A soft, smooth cable hose, 36 mm across, runs up the outside of a robot arm and through its hollow lower link. At two places it must be held down on a flat seat so that it neither slides nor gets cut as the arm moves.

Take the seat as datum. Both seats have two 5.5 mm clearance holes, 50 mm apart, astride the hose; M5 screws come through them from behind and stand 9 mm proud. The tighter seat lies in a tunnel: 21.2 mm along the hose, 80 mm across it, and 46 mm of height. Nothing can be reached from above once the hose is in.

The seats see some swarf and oil. We need 800 a year.

The screws come from behind, so the piece itself has to hold the threads: an arch with two solid feet.

The opening is 35 mm wide and 35 high with a round top, 1 mm under the hose, so that tightening the screws grips it without a sharp pinch. The arch is 20 mm wide, which spreads the grip and stays on the 21.2 mm seat, with 0.6 mm to spare on each side.

Each foot is 12.5 mm thick, with an M5 thread 14 mm deep for the 9 mm of screw. The crown needs only 5 mm, which brings the height to 40 mm, under the tunnel's 46. The outer shoulders are rounded.

The profile is the same right through, so it is milled from a block of 6061-T6, faced to width and tapped from below. Tumbling takes the edges off, so they can't cut the hose.

The part in CadQuery (millimetres):

```python
"""Conduit saddle."""

import cadquery as cq

CONDUIT, SADDLE_SCREWS, SADDLE_WIDTH = 35, 50, 20  # the first is the opening's width and height, 1 under the hose
THREAD, PITCH, DEPTH = 5, 0.8, 14

SADDLE_OUTLINE = [(-30, 0), (-30, 26), (-15, CONDUIT + 5), (15, CONDUIT + 5), (30, 26), (30, 0)]


def tapped_hole():
    """What one hole takes away, with its mouth on z = 0."""
    r = (THREAD - PITCH) / 2
    deep = DEPTH + 2 * PITCH  # How deep the drill's full diameter goes.
    line = [
        (0, -0.5),
        (THREAD / 2, -0.5),
        (THREAD / 2, DEPTH),
        (r, DEPTH),
        (r, deep),
        (0, deep + 0.364 * r),
    ]
    return cq.Workplane("XZ").polyline(line).close().revolve(360, (0, 0, 0), (0, 1, 0))


def make_conduit_saddle():
    saddle = (
        cq.Workplane("XZ")
        .polyline(SADDLE_OUTLINE)
        .close()
        .extrude(SADDLE_WIDTH / 2, both=True)
    )
    saddle = saddle.edges("|Y").filter(lambda e: abs(e.Center().z - 26) < 0.01).fillet(6)
    saddle = saddle.edges("|Y and >Z").fillet(10)

    opening = cq.Workplane("XZ").slot2D(2 * CONDUIT, CONDUIT, 90).extrude(SADDLE_WIDTH, both=True)
    saddle = saddle.cut(opening)

    for x in (-1, 1):
        saddle = saddle.cut(tapped_hole().translate((x * SADDLE_SCREWS / 2, 0, 0)))
    return saddle


result = make_conduit_saddle()
```
